- Runs along a belt module and carries a gantry beam or a cutting head.
- Datum: its middle, z = 0 at the rods' axes; x along the travel.
- Rods: 6 mm, at y ±16. The profile between them rises to z 5; below z -7.8 it is 42 mm wide.
- Rollers: 24 x 11 mm, inner ring 12.5 mm outside, at x ±27.5, y ±30, centred on z 0. Those at y -30 have M5 studs; those at y +30 have 6 mm spigots, 3 mm long, with M4 threads, 0.6 mm off the rollers' axes, so that turning them sets the rollers against the rod.
- Belt sliders: 20.4 mm wide, with wings 24.6 mm wide from z 8.6 to 11.4.
- Belt anchors: 32 x 8 x 6 mm, top at z 11.5, M4 threads at x ±44, y ±12.5.
- Load on top: M5 screws at x ±43.5 and -14.5, y ±35.5.
- Belt force 209 N; weight up to 35 N.
- Room: 120 mm long at most, for the travel.
- 900 a year; smoke and dust.

One block holds the rollers, the belt's ends and the load, so their positions depend on one piece. It is milled from 6061, hollowed from below, then faced and drilled from above.

It measures 104 x 88 x 24.5 mm. Each roller has a pocket 25.6 mm wide with a boss 1 mm high, 12 mm wide at y -30 and 11 mm at y +30, that clamps only the inner ring. This leaves just 1.2 mm of wall outside the rollers, which serves as a cover and carries nothing.

The two bosses at y +30 are narrower because their spigots are 0.6 mm off centre. At 12 mm they would reach 6.6 mm from the roller's axis, 0.35 mm past the inner ring, and rub on the outer ring. At 11 mm they reach 6.1 mm and stay on the inner ring.

A channel 20.8 mm wide takes the sliders. Ledges 2.1 mm wide at z 8.5 carry their wings and stop them tipping under the belt's pull. The roof above is 6 mm thick, and the anchor screws' heads are sunk 3.2 mm into it.

Eight M5 holes, 29 mm apart in two rows, serve either load. They are 9.5 mm deep, which leaves 1.5 mm over the roller pockets.

The model, in build123d:

```python
"""Carriage. Here z = 0 is the belt module's base, 41 mm below the rods' axes."""

from build123d import *

WIDTH = 42
ROD_Z = 41
LEAD_IN = 0.4
EDGE = 0.6
CARRIAGE_L, CARRIAGE_W, CARRIAGE_Z, CARRIAGE_TOP = 104, 88, 34, 58.5
CARRIAGE_HOLE_PITCH, CARRIAGE_HOLE_Y = 29, 35.5
ROLLER_X = 27.5
ROLLER_Y = 30
ROLLER_D = 24
ROLLER_W = 11
ECCENTRIC_SEAT, ANCHOR_SEAT, LAND = 4.5, 3.2, 0.6
SPIGOT_D, SPIGOT_L = 6, 3  # an eccentric bush turns on it in the carriage
ANCHOR_X = 44
ANCHOR_TOP = 52.5
ANCHOR_SCREW_Y = 12.5
SLIDER_W = 20.4
LEDGE_Z = 49.5
WING_W = 24.6
SIDE_PLAY = 0.4
Z = Vector(0, 0, 1)
UP, DOWN = (Align.CENTER, Align.CENTER, Align.MIN), (Align.CENTER, Align.CENTER, Align.MAX)
CUT, BOTH = Mode.SUBTRACT, (-1, 1)
CLEAR = {3: 3.4, 4: 4.5, 5: 5.5}  # ISO 273
HEAD_ROOM = 7.5  # for an M4 cap screw


def block(x, y, z, mode=Mode.ADD):
    """A box between limits; a single number is a width about the middle."""
    spans = [s if isinstance(s, tuple) else (-s / 2, s / 2) for s in (x, y, z)]
    with Locations(tuple((a + b) / 2 for a, b in spans)):
        Box(*(abs(b - a) for a, b in spans), mode=mode)


def holes(points, out, d, depth, counterbore=None, countersink=None):
    """Holes from points on a face that looks along out; counterbore is (diameter, depth), countersink a diameter at 90 degrees."""
    with Locations(*[Plane(Vector(p), z_dir=out).location for p in points]):
        Cylinder(d / 2, depth, align=DOWN, mode=CUT)
        if counterbore:
            Cylinder(counterbore[0] / 2, counterbore[1], align=DOWN, mode=CUT)
        if countersink:
            Cone(d / 2, countersink / 2, (countersink - d) / 2, align=DOWN, mode=CUT)


seat = ROD_Z + ROLLER_W / 2
rollers = [(i * ROLLER_X, k * ROLLER_Y) for i in BOTH for k in BOTH]
with BuildPart() as part:
    with BuildSketch(Plane.XY.offset(CARRIAGE_Z)):
        RectangleRounded(CARRIAGE_L, CARRIAGE_W, 4)
    extrude(amount=CARRIAGE_TOP - CARRIAGE_Z)
    chamfer(part.edges().group_by(Axis.Z)[-1], EDGE)
    with BuildSketch(Plane.XY.offset(CARRIAGE_Z)):  # room for the profile and the rollers
        Rectangle(CARRIAGE_L, WIDTH - 2)
        with Locations(*rollers):
            Circle(ROLLER_D / 2 + 0.8)
    extrude(amount=seat + 1 - CARRIAGE_Z, mode=CUT)
    with Locations(*[(x, y, seat) for x, y in rollers if y < 0]):
        Cylinder(6, 1, align=UP)
    with Locations(*[(x, y, seat) for x, y in rollers if y > 0]):  # narrower, since these rollers stand 0.6 off their bosses' axes
        Cylinder(5.5, 1, align=UP)
    with BuildSketch(Plane.XY.offset(CARRIAGE_Z)):  # room for the belt's sliders and anchors
        Rectangle(CARRIAGE_L, SLIDER_W + SIDE_PLAY)
        with Locations(*[(end * (ANCHOR_X + 10), 0) for end in BOTH]):
            RectangleRounded(36, 32.4, 3.2)
    extrude(amount=ANCHOR_TOP - CARRIAGE_Z, mode=CUT)
    block(CARRIAGE_L, WING_W + SIDE_PLAY, (LEDGE_Z, ANCHOR_TOP), CUT)
    for side in BOTH:
        block(CARRIAGE_L, (side * ANCHOR_SCREW_Y - 4.2, side * ANCHOR_SCREW_Y + 4.2), (CARRIAGE_TOP - LAND, CARRIAGE_TOP), CUT)
    holes([(i * ANCHOR_X, k * ANCHOR_SCREW_Y, CARRIAGE_TOP) for i in BOTH for k in BOTH], Z, CLEAR[4], CARRIAGE_TOP - ANCHOR_TOP, counterbore=(HEAD_ROOM, ANCHOR_SEAT))
    holes([((i - 1.5) * CARRIAGE_HOLE_PITCH, k * CARRIAGE_HOLE_Y, CARRIAGE_TOP) for i in range(4) for k in BOTH], Z, 5, 9.5, countersink=5 + 2 * LEAD_IN)
    holes([(x, y, CARRIAGE_TOP) for x, y in rollers if y < 0], Z, 5, CARRIAGE_TOP - seat)
    holes([(x, y, CARRIAGE_TOP) for x, y in rollers if y > 0], Z, CLEAR[4], CARRIAGE_TOP - seat, counterbore=(13, ECCENTRIC_SEAT))
    holes([(x, y, seat) for x, y in rollers if y > 0], -Z, SPIGOT_D, SPIGOT_L + 1, countersink=SPIGOT_D + 2 * LEAD_IN)

result = part.part
```
